- The sole of a two-legged robot weighing 12.3 N with its load. It stands on one foot at a time, on indoor floors.
- Datum: a point on the foot's middle line, level with the hip axis. The ankle axis runs fore and aft, 10 mm inboard of it.
- On top sits the ankle servo's holder, fixed by four M3 screws at 24.75 mm to either side, 0.9 and 10.9 mm behind the datum. Its front edge is 13 mm ahead of the datum.
- Nothing may stand below the sole.
- The outer edge pushes the weight across: at least 35 mm from the ankle axis. The ankle's steady torque is 0.65 N m.
- The other foot's middle line is 89 mm away; keep at least 20 mm between the feet.
- The centre of mass moves from about the datum to about 30 mm ahead as the loaded arms rise.
- 1,000 a year.

Torque caps the width. The foot mustn't ask for more than 0.65 N m before it tips, so its outer edge may be at most 0.65 / 12.3 = 53 mm from the ankle axis. A plate 63 mm wide puts it at 41.5, or 0.51 N m, and leaves 26 mm between the feet.

The plate runs 77 mm forward and 45 back. With the arms down the heel has 45 mm in hand; with them raised the toe has 47.

It is flat 2 mm 5052-H32, laser-cut, with corners of 10 mm radius. Four 15 mm holes take about 4 g out of the toe. With all the weight on the toe's tip, the section through the first row sees 12.3 x 50 / (33 x 2² / 6) = 28 MPa.

The screw holes are drilled and countersunk from below to 6.8 mm, so that 5.5 mm heads sit just inside the sole.

The model, in CadQuery:

```python
"""Foot plate."""

import cadquery as cq

T = 2
U_SPAN = 52
EAR_Y = 33
WING_HOLES_Y = (13, 23)
FOOT_W, FOOT_TOE, FOOT_CORNER = 63, 77, 10
FOOT_HEEL = 45
TOE_HOLE, TOE_PITCH, TOE_ROWS = 15, 25, (27, 57)
SOLE_HOLE, SOLE_SINK = 3.6, 6.8  # countersunk for ISO 7046 heads
TAB_Z = 29
TAB_PITCH = (49.5, 10)
SPLINE_TOP = 44.9
HORN_WEB = 1
SERVO_Y = EAR_Y - TAB_Z
HORN_Z = SPLINE_TOP + HORN_WEB
HORN_Y = SERVO_Y + HORN_Z
MID_Y = HORN_Y - U_SPAN / 2
WING_HOLES = [(side * TAB_PITCH[0] / 2, y) for side in (-1, 1) for y in WING_HOLES_Y]
TOE_HOLES = [(side * TOE_PITCH / 2, -y) for side in (-1, 1) for y in TOE_ROWS]
SOLE_HOLES = [(x, MID_Y - y) for x, y in WING_HOLES]

plate = (
    cq.Workplane("XY")
    .center(0, (FOOT_HEEL - FOOT_TOE) / 2)
    .rect(FOOT_W, FOOT_HEEL + FOOT_TOE)
    .extrude(T)
    .edges("|Z")
    .fillet(FOOT_CORNER)
    .faces(">Z")
    .workplane(origin=(0, 0, 0))
    .pushPoints(TOE_HOLES)
    .hole(TOE_HOLE)
    # seen from below, y runs the other way
    .faces("<Z")
    .workplane(origin=(0, 0, 0))
    .pushPoints([(x, -y) for x, y in SOLE_HOLES])
    .cskHole(SOLE_HOLE, SOLE_SINK, 90)
)

result = plate
```
